- The part gathers magnetic flux and passes it into the steel plate that a crane magnet lifts.
- Datum: centre of its back, which rests on a magnet disc 122 mm across and 40 mm thick.
- Neighbouring poles stand at 155 mm pitch both ways. Magnet blocks, 112 long, 25 high and 24.6 mm thick, are glued between them with 0.2 mm of glue on each side.
- Two fixed 12 mm dowels stand 40 mm either side of the centre and reach 15 mm past the datum into the part.
- One central M12 × 70 socket screw, head 18 × 12 mm, comes from the load side. Its tip must end 56 mm behind the datum.
- Flux: up to 28.4 mWb. Pull: up to 19 kN towards the load.
- All pole faces must end in one plane, with nothing standing proud; plates scrape over them.
- 360 a year.

Pitch, blocks and glue leave 155 − 25 = 130 mm for the pole, so it is a square of that size. Less the screw's counterbore, its face then carries at most 28.4 mWb / 0.0166 m² = 1.71 T, which mild steel can take. It is flame-cut from plate and milled all round, because the glue joints allow only 0.2 mm a side. The face is ground together with its neighbours once they are mounted. The program draws it as ground: until then the face carries 0.4 mm more, and the screw's seat lies 16.4 mm under it.

At 30 mm thick it is 5 mm thicker than the blocks are high, so they can sit back from the scraped face, and it has room for the screw. The head's seat lies 16 mm deep, which puts the tip 56 mm behind the back and leaves 4 mm over the head for a resin plug. The 14 mm of steel under the head takes the pull.

The dowel holes are reamed to 12.05 mm, so that the pole slides on, and are 16 mm deep for 15 mm of dowel. They stay blind, so the working face has only one hole to fill.

The part in build123d (millimetres):

```python
"""Pole. The origin is the centre of its load face; its back, the brief's datum, lies at z = 30."""

from build123d import *

UP = (Align.CENTER, Align.CENTER, Align.MIN)
POLE = 130
POLE_H = 30
POLE_SCREW_HOLE = 13.5
POLE_COUNTERBORE = 20
POLE_SEAT = 16
DOWEL_D = 12
DOWEL_PITCH = 80
DOWEL_SLIP = 12.05
DOWEL_DEPTH = 16
DOWEL_DRILL = 11.8
DOWEL_DRILL_DEPTH = 17
LEAD_IN = 0.8
POLE_DOWELS = [(0, s * DOWEL_PITCH / 2) for s in (-1, 1)]
FLIP = Rot(180, 0, 0)

with BuildPart() as pole:
    Box(POLE, POLE, POLE_H, align=UP)
    with Locations(FLIP):
        CounterBoreHole(POLE_SCREW_HOLE / 2, POLE_COUNTERBORE / 2, POLE_SEAT)
    with Locations((0, 0, POLE_H)), Locations(*POLE_DOWELS):
        CounterSinkHole(DOWEL_SLIP / 2, DOWEL_D / 2 + LEAD_IN, DOWEL_DEPTH, 90)
        Hole(DOWEL_DRILL / 2, DOWEL_DRILL_DEPTH)

result = pole.part
```
